- Front half of the swinging U-shaped housing of a split-core current transformer. The rear half meets it at z = 0, glued in lap and lip and held by three 2.9 mm tapping screws. The rear half's latch guide at x 48.2 ends at z -11.3.
- Datum: bottom centre of the shut product; x right, y up, z toward the front face.
- Busbar window, kept clear: x ±40.5, y 34 to 155. Bar at 720 V; 14 mm surface path to the winding.
- Core: 15 mm square, legs at x ±57.75, top at y 176. Each leg carries a bobbin 84 mm long and 26 mm square, centred at y 94.5.
- Hinge pin: 4 mm, at (-70, 28.5). The base reaches z 10.3 there and y 34 elsewhere, but for a shield up to y 41.5 at x -50 to -47, z 0 to 12.5, and an opening for the latch tab at x 47 to 68.5, down to y 28.7 at the face and hollow behind it.
- Latch hook: at x 57.75, underside at y 31.3, tip at z 14.1, pointing outward.
- Terminals: 8 wide, 10 high, ends at z 14, at x ±68, y 172 to 182.
- Terminal covers: each turns on a 2 mm pin along z at (±55, 186.5). Its hood, 13.4 mm wide at x ±68, hangs over the front face down to y 170.
- Three M4 clamp screws along x at z 23.5, with nuts 7 mm across flats: y 94.5 on the left, y 71.25 and 117.75 on the right. Thrust up to 190 N each, through a tip cap 7.4 mm across and 8.5 mm long that backs into the lug.
- Flame rating V0; any mould must do without slides; 6,000 a year.

The clamp thrust and the 14 mm path shape this shell. I mould it in V0 polycarbonate, with every lug, slot and ledge along the pull, so the tool needs no slides.

Walls are 2.2 mm, and 2.7 mm toward the bar. There a rebate 10.3 mm deep takes a tongue from the rear half, so the path runs along the overlap.

Each screw lies 7 mm outside the face, 8.85 mm from the middle of a 3.7 mm wall, so 190 N bends the wall with 1.7 N m. The lugs have a flared foot on the side that takes the thrust, and the wall behind the three working lugs grows to 3.7 mm. A U slot open to the front takes the screw, and a pocket keeps the nut from turning. Four more lugs are spare.

Inside, ribs cradle the core and sockets 3 mm deep hold the terminals. A 1.1 mm ledge gives the hook 0.9 mm of overlap. The hinge ear is 6 mm thick, which leaves 0.2 mm to the base.

The model, in build123d:

```python
"""Frame front."""

from math import cos, radians, tan
from build123d import *

CUT, BOTH = Mode.SUBTRACT, (-1, 1)
WIDTH, HEIGHT, HALF, BASE_H = 150, 190, 16.5, 34
WINDOW_W, WINDOW_H = 81, 121  # CT window 80: 1 over the 80 x 120 bar space
EDGE_R, DRAFT, PLAY, SNUG = 0.5, 0.6, 0.3, 0.1
WALL, RIB, LIP, LIP_H = 2.2, 1.4, 1.05, 2
SKIN = 1.5  # ribs end this far under the outside
LINING = 2.7
LAP = 10
SHIELD_Y = 41.5
SCREW_EDGE, SINK_D, SINK_DEEP = 6, 8.4, 6.5
CLEAR_D = 3.4
PILOT_D = 2.5
BOSS_D = 6.1
SINK_WALL = 1.2
END_SCREW_X = 70.2
END_SINK_D = 6
FRAME_SCREW_Y = 45
CRUSH, CRUSH_R = 0.2, 0.5  # nuts are pressed between ribs that give by CRUSH
SEAL_X, SEAL_W, SEAL_H, SEAL_BAR = 71.4, 2.4, 6, 1  # windows for a sealing wire
FIELD_DEEP = 0.5
POLE_FIELD_W, POLE_FIELD_H, POLE_FIELD_X, POLE_FIELD_Y = 15, 8, 64, 157.5
SIDE, INNER, LEG_X = WIDTH / 2, HALF - WALL, (WIDTH + WINDOW_W) / 4
WINDOW_TOP, WINDOW_MID = BASE_H + WINDOW_H, BASE_H + WINDOW_H / 2
PIN_X = -70
PIN_Y = 28.5
PIN_D = 4
EAR_R = 5
EAR_T = 6
INSERT_D = 4
INSERT_L = 5
EAR_Z, RECESS_X, RECESS_Y = HALF - EAR_T, PIN_X + EAR_R + PLAY, PIN_Y - EAR_R - PLAY
CORE, CUT_Y = 15, 37
CORE_R = 2
CORE_LOW = 12
CORE_HIGH = 176
BULKHEAD_Y, CRADLE_X, CRADLE_Z = 44, 28, 4
BOBBIN_L = 84
TAB_W, TAB_Y, GUIDE_T, GUIDE_Y, GUIDE_Z = 21, 29, 1.5, 26.5, 11.3
LEDGE = 1.1
LEDGE_H = 2
LEAN = INNER * tan(radians(DRAFT))
TAB_END = TAB_Y + LEAN
GUIDE_X = (TAB_W - GUIDE_T) / 2 - LEAN
LUG_L, LUG_W, LUG_H, LUG_R, LUG_DRAFT, LUG_FOOT = 10, 11, 10.5, 1, 2, 2.5
LUG_X, LUG_PITCH, TOP_LUG_X, LUG_EDGE = 50.5, 46.5, 17, 6
M4 = 4
CLAMP_Z = 23.5
NUT_X = 51.3
NUT_AF = 7
NUT_H = 2
CAP_D = 6.4
CAP_L = 8.5
CAP_RIB = 1.2
BACKING_L, BACKING_T = 28, 1.5  # the wall is thicker behind each lug that has a screw
CAP_STOP, NUT_SLOT, NUT_SEAT = WINDOW_W / 2 + CAP_L, NUT_H + 2 * SNUG, CLAMP_Z - NUT_AF / 2 / cos(radians(30))
THREE_LUGS = [WINDOW_MID + k * LUG_PITCH for k in (-1, 0, 1)]
TWO_LUGS = [WINDOW_MID + k * LUG_PITCH / 2 for k in BOTH]
TERMINAL_X, TERMINAL_Y, ENTRY = 68, 172, 6
TERMINAL_W = 8
TERMINAL_H = 10
SEAT = 3
TUNNEL_Z = 3.8
PIVOT_X = 55
PIVOT_Y = 186.5
PIVOT_D = 2
POCKET_W, POCKET_Y, POCKET_DEEP = 11, 181, 2.5
HOOD_W = 13.4
HOOD_Y = 170
HOOD_T = 1.2
HOOD_SEAT = 0.7
KNUCKLE_W = 16
SKIRT = 1.2
EYE_Y, EYE_W, EYE_H = 185, 2, 1.6  # a nylon sealing line goes through the lid's slot and this eye in the frame's side
NOTCH_Y = 178
PIP_D = 1.8
PIP_H = 0.6
TERMINAL_TOP, WELL_X = TERMINAL_Y + TERMINAL_H, 2 * TERMINAL_X - SIDE + WALL


def drafted(outline, start, end, mode=Mode.ADD, angle=DRAFT):
    """Extrudes an outline from height start to end; it narrows toward end by the draft."""
    neutral = Plane((0, 0, start), z_dir=(0, 0, end - start))
    prisms = [Solid.extrude(Pos(0, 0, start) * face, (0, 0, end - start)) for face in outline.faces()]
    if angle:
        prisms = [p.draft([f for f in p.faces() if abs(f.normal_at().Z) < 1e-6], neutral, angle) for p in prisms]
    add(prisms, mode=mode)


def rect(x0, x1, y0, y1):
    return Pos((x0 + x1) / 2, (y0 + y1) / 2) * Face.make_rect(abs(x1 - x0), abs(y1 - y0))


def strip(x, width, y0, y1):
    return rect(x - width / 2, x + width / 2, y0, y1)


def disc(d, x=0, y=0):
    return Pos(x, y) * Face(Wire.make_circle(d / 2))


def crush_ribs(across, count):
    """Pointed ribs in a socket, round a part of this size."""
    with BuildSketch() as ribs:
        with PolarLocations(across / 2 - CRUSH + CRUSH_R, count, 90):
            RegularPolygon(CRUSH_R, 3, rotation=180)
    return ribs.sketch


def frame_outline(inset=0):
    with BuildSketch() as outline:
        add(strip(0, WIDTH - 2 * inset, BASE_H + inset, HEIGHT - inset))
        add(strip(0, WINDOW_W + 2 * inset, 0, WINDOW_TOP + inset), mode=CUT)
    return outline.sketch


def core_outline(play=0):
    """The wound ring before it is cut."""
    with BuildSketch() as ring:
        with Locations((0, (CORE_LOW + CORE_HIGH) / 2)):
            RectangleRounded(2 * LEG_X + CORE + 2 * play, CORE_HIGH - CORE_LOW + 2 * play, CORE_R + CORE + play)
            RectangleRounded(2 * LEG_X - CORE - 2 * play, CORE_HIGH - CORE_LOW - 2 * CORE - 2 * play, CORE_R - play, mode=CUT)
    return ring.sketch


def lugs(places):
    """Lugs at (x, y, angle away from the window): a U slot for the screw, a recess that the cap backs into, and a pocket that seats and grips the nut."""
    r, top, cap_w = (M4 + PLAY) / 2, HALF + LUG_H, CAP_D + CAP_RIB + PLAY
    with BuildPart() as lug:
        drafted(strip(0, LUG_L, -LUG_W / 2, LUG_W / 2), HALF - 1, top, angle=LUG_DRAFT)
        fillet(lug.edges().group_by(Axis.Z)[1], LUG_R)
        with BuildSketch(Plane.XZ):  # a flared foot on the side that takes the thrust, grooved into two buttresses
            Polygon((0, HALF), (LUG_L / 2 + LUG_FOOT, HALF), (LUG_L / 2 - PLAY, HALF + LUG_FOOT), (0, HALF + LUG_FOOT), align=None)
        extrude(amount=LUG_W / 2 - PLAY, both=True)
        with BuildSketch(Plane.YZ):
            with BuildLine():
                Polyline((-r, CLAMP_Z), (-r - SNUG, top), (r + SNUG, top), (r, CLAMP_Z))
                ThreePointArc((r, CLAMP_Z), (0, CLAMP_Z - r), (-r, CLAMP_Z))
            make_face()
        extrude(amount=LUG_L, both=True, mode=CUT)
        drafted(rect(-LUG_L, CAP_STOP - LUG_X + SNUG, -cap_w / 2, cap_w / 2), top, HALF, CUT)
        with Locations((NUT_X - LUG_X, 0)):
            drafted(rect(NUT_SLOT / 2 + RIB, LUG_L, -r + SNUG, r - SNUG), CLAMP_Z, HALF, CUT)
            drafted(strip(0, NUT_SLOT, -NUT_AF / 2 - SNUG, NUT_AF / 2 + SNUG), top, HALF, CUT)
            drafted(strip(0, NUT_SLOT, -RIB / 2, RIB / 2), HALF, NUT_SEAT, angle=0)
            drafted(crush_ribs(NUT_AF, 2), HALF, CLAMP_Z + M4 / 2, angle=0)
    return [Pos(x, y) * Rot(0, 0, angle) * lug.part for x, y, angle in places]


def screw_boss(head, sink_d):
    """Half of a case screw's column: the sunk seat of its head, or its pilot hole."""
    drafted(disc(BOSS_D), INNER, 0)
    if head:
        drafted(disc(sink_d + 2 * SINK_WALL), INNER, HALF - SINK_DEEP - WALL)
        drafted(disc(sink_d), HALF, HALF - SINK_DEEP, CUT)
        drafted(disc(CLEAR_D), 0, HALF - SINK_DEEP, CUT)
    else:
        drafted(disc(PILOT_D), 0, INNER, CUT)


def frame_bar_side(depth, more):
    """The window, grown by depth into the frame's walls, and by more past their ends."""
    return strip(0, WINDOW_W + 2 * depth, BASE_H - more, WINDOW_TOP + depth)


def lap_rebate(bar_side):
    return bar_side(LINING + 0.5, 1) - bar_side(LINING / 2 - SNUG, 2)


def joining(front, screw_y, wall_y, end_y, outline, zone, bar_side):
    """Three screws hold a pair of shells together. They overlap by the rear's deep lap toward the bar, and by the front's low lip within zone."""
    drafted(strip(0, WALL, screw_y, wall_y), INNER, 0)
    with Locations((0, screw_y)):
        screw_boss(front, SINK_D)
    for s in BOTH:
        with Locations((s * END_SCREW_X, end_y)):
            drafted(rect(0, s * (SIDE - SKIN - END_SCREW_X), -WALL, WALL), INNER, 0)
            screw_boss(not front, END_SINK_D)
    if front:
        drafted((outline(WALL - LIP) - outline(WALL)) & zone(0), 0, -LIP_H, angle=0)
        drafted(lap_rebate(bar_side), 0, LAP + PLAY, CUT)
    else:
        drafted((outline(LIP) - outline(WALL + SNUG)) & zone(PLAY), 0, LIP_H + PLAY, CUT, angle=0)
        drafted(bar_side(LINING, 0) - bar_side(LINING / 2, 1), 0, -LAP)


def entry(side):
    return strip(side * TERMINAL_X, ENTRY, TERMINAL_Y + TUNNEL_Z - ENTRY / 2, TERMINAL_Y + TUNNEL_Z + ENTRY / 2)


def pocket(side):
    return strip(side * PIVOT_X, POCKET_W, POCKET_Y, HEIGHT + 1)


def terminal_corner(s):
    """A well with a socket for the terminal and a wire entry; the cover's pivot and the seats of its hood and skirt."""
    drafted(rect(s * (WELL_X - RIB), s * WELL_X, TERMINAL_Y - RIB, HEIGHT - SKIN), INNER, 0)
    drafted(rect(s * (WELL_X - RIB / 2), s * (SIDE - SKIN), TERMINAL_Y - RIB, TERMINAL_TOP + RIB), INNER, INNER - SEAT, angle=0)
    drafted(strip(s * TERMINAL_X, TERMINAL_W + 2 * SNUG, TERMINAL_Y, TERMINAL_TOP + 2 * SNUG), INNER - SEAT, INNER, CUT, angle=0)
    drafted(entry(s), 0, HALF, CUT)
    drafted(strip(s * PIVOT_X, POCKET_W + 2 * SKIN, POCKET_Y - SKIN, HEIGHT - SKIN), INNER, INNER - POCKET_DEEP, angle=0)
    drafted(pocket(s), HALF, HALF - POCKET_DEEP, CUT, angle=0)
    drafted(disc(PIVOT_D, s * PIVOT_X, PIVOT_Y), INNER - POCKET_DEEP, HALF, CUT, angle=0)
    drafted(rect(s * PIVOT_X, s * (SIDE + 1), POCKET_Y, HEIGHT + 1) + rect(s * (PIVOT_X + POCKET_W / 2), s * (SIDE + 1), HOOD_Y - 1, POCKET_Y),
            HALF, HALF - HOOD_SEAT, CUT, angle=0)
    drafted(rect(s * (SIDE - WALL - 0.5), s * (SIDE + 1), HEIGHT - SKIRT, HEIGHT + 1), HALF, 0, CUT)
    with Locations((s * (TERMINAL_X - HOOD_W / 2 + HOOD_T + PIP_D / 2 + SNUG), NOTCH_Y + PIP_D, HALF - HOOD_SEAT + PIP_H / 2)):
        Cone(PIP_D / 2, PIP_D / 8, PIP_H)  # the hood snaps shut over this pip


def frame_rooms():
    """The hollows of a frame shell, each an outline and its depth from the seam."""
    mouths = [rect(s * WINDOW_W / 2, s * (LEG_X + TAB_W / 2 + PLAY), GUIDE_Y - 1, BULKHEAD_Y) for s in BOTH]
    wells = [rect(s * WELL_X, s * (SIDE - WALL), TERMINAL_Y, HEIGHT + 1) for s in BOTH]
    knuckles = [(strip(s * PIVOT_X, POCKET_W - 2 * SNUG, POCKET_Y, HEIGHT + 1), KNUCKLE_W / 2 + PLAY) for s in BOTH]
    eyes = [(rect(s * TERMINAL_X, s * (SIDE + 1), EYE_Y, EYE_Y + EYE_H), EYE_W / 2) for s in BOTH]
    room = frame_outline(WALL) + mouths + wells - frame_bar_side(LINING, BASE_H)
    ear = rect(-SIDE, PIN_X + EAR_R, RECESS_Y, BASE_H + WALL) + rect(PIN_X + EAR_R - WALL, PIN_X + EAR_R, BASE_H, BULKHEAD_Y)  # with its rib
    return [(room - ear, INNER), (room + rect(-SIDE - 1, RECESS_X, RECESS_Y, BASE_H + PLAY), EAR_Z), *knuckles, *eyes]


def frame_lip(more):
    """The lip runs up the outside of the legs and along the top, clear of the terminal corners."""
    legs = [rect(s * LEG_X, s * SIDE, FRAME_SCREW_Y + BOSS_D - more, HOOD_Y + more) for s in BOTH]
    return strip(0, 2 * (PIVOT_X - POCKET_W + more), HOOD_Y, HEIGHT) + legs


front = True

with BuildPart() as shell:
    with BuildSketch(mode=Mode.PRIVATE) as outline:  # the U with its hinge ear and latch tab
        add([frame_outline(), disc(2 * EAR_R, PIN_X, PIN_Y), strip(PIN_X, 2 * EAR_R, PIN_Y, BASE_H), strip(LEG_X, TAB_W, TAB_Y, BASE_H)])
    drafted(outline.sketch, 0, HALF)
    fillet(shell.faces().sort_by(Axis.Z)[-1].edges(), EDGE_R)
    for room, depth in frame_rooms():
        drafted(room, 0, depth, CUT)
    # Bulkheads close the legs; cradles hold core and bobbins, and leave the middle free for the leads
    for s in BOTH:
        for y, z in (BULKHEAD_Y, 0), *[(WINDOW_MID + k * (BOBBIN_L / 2 + RIB / 2 + PLAY), CRADLE_Z) for k in BOTH]:
            drafted(rect(s * (WINDOW_W / 2 + SKIN), s * (SIDE - SKIN), y - RIB / 2, y + RIB / 2), INNER, z)
        drafted(strip(s * CRADLE_X, RIB, WINDOW_TOP + SKIN, HEIGHT - SKIN), INNER, CRADLE_Z)
    drafted(Pos(0, SNUG - PLAY) * core_outline(PLAY) & strip(0, WIDTH, CUT_Y, HEIGHT), 0, CORE / 2 + SNUG, CUT)  # springs in the base seat the core upward
    for s in BOTH:
        terminal_corner(s)
    # Behind the latch tab: a ledge for the hook, between two guides
    drafted(strip(LEG_X, TAB_W - GUIDE_T, TAB_END, TAB_Y + LEDGE_H), INNER, INNER - LEDGE, angle=0)
    with Locations(*[(LEG_X + s * GUIDE_X, 0) for s in BOTH]):
        drafted(strip(0, GUIDE_T, TAB_END, BASE_H + WALL), INNER, GUIDE_Z, angle=0)
        drafted(strip(0, GUIDE_T, GUIDE_Y, BASE_H), INNER - PLAY, GUIDE_Z, angle=0)
    if front:  # the apron reaches across to the rear guide
        drafted(strip(LEG_X - GUIDE_X, GUIDE_T, TAB_END, SHIELD_Y), INNER, 2 * SNUG - GUIDE_Z)
    drafted(strip(SEAL_X, SEAL_W, BASE_H + SEAL_BAR, BASE_H + SEAL_BAR + SEAL_H), HALF, INNER, CUT, angle=0)
    with BuildSketch(Plane.XY.offset(HALF)):  # sunk fields, left blank
        with Locations(*[(s * POLE_FIELD_X, POLE_FIELD_Y) for s in BOTH]):
            Rectangle(POLE_FIELD_W, POLE_FIELD_H)
    extrude(amount=-FIELD_DEEP / 2, mode=CUT)
    drafted(disc(PIN_D + 2 * SNUG, PIN_X, PIN_Y), EAR_Z, HALF if front else HALF - INSERT_L, CUT, angle=0)
    drafted(disc(INSERT_D, PIN_X, PIN_Y), EAR_Z, HALF, CUT, angle=0)
    side = -1 if front else 1
    for s, heights, used in (side, THREE_LUGS, [WINDOW_MID]), (-side, TWO_LUGS, TWO_LUGS):
        add(lugs([(s * LUG_X, y, 90 - 90 * s) for y in heights] + [(s * TOP_LUG_X, WINDOW_TOP + LUG_EDGE, 90)]))
        for y in used:
            drafted(rect(s * (WINDOW_W / 2 + EDGE_R), s * (SIDE - EDGE_R), y - BACKING_L / 2, y + BACKING_L / 2), INNER, INNER - BACKING_T, angle=45)
    joining(front, HEIGHT - SCREW_EDGE, HEIGHT - SKIN, FRAME_SCREW_Y, frame_outline, frame_lip, frame_bar_side)

result = shell.part
```
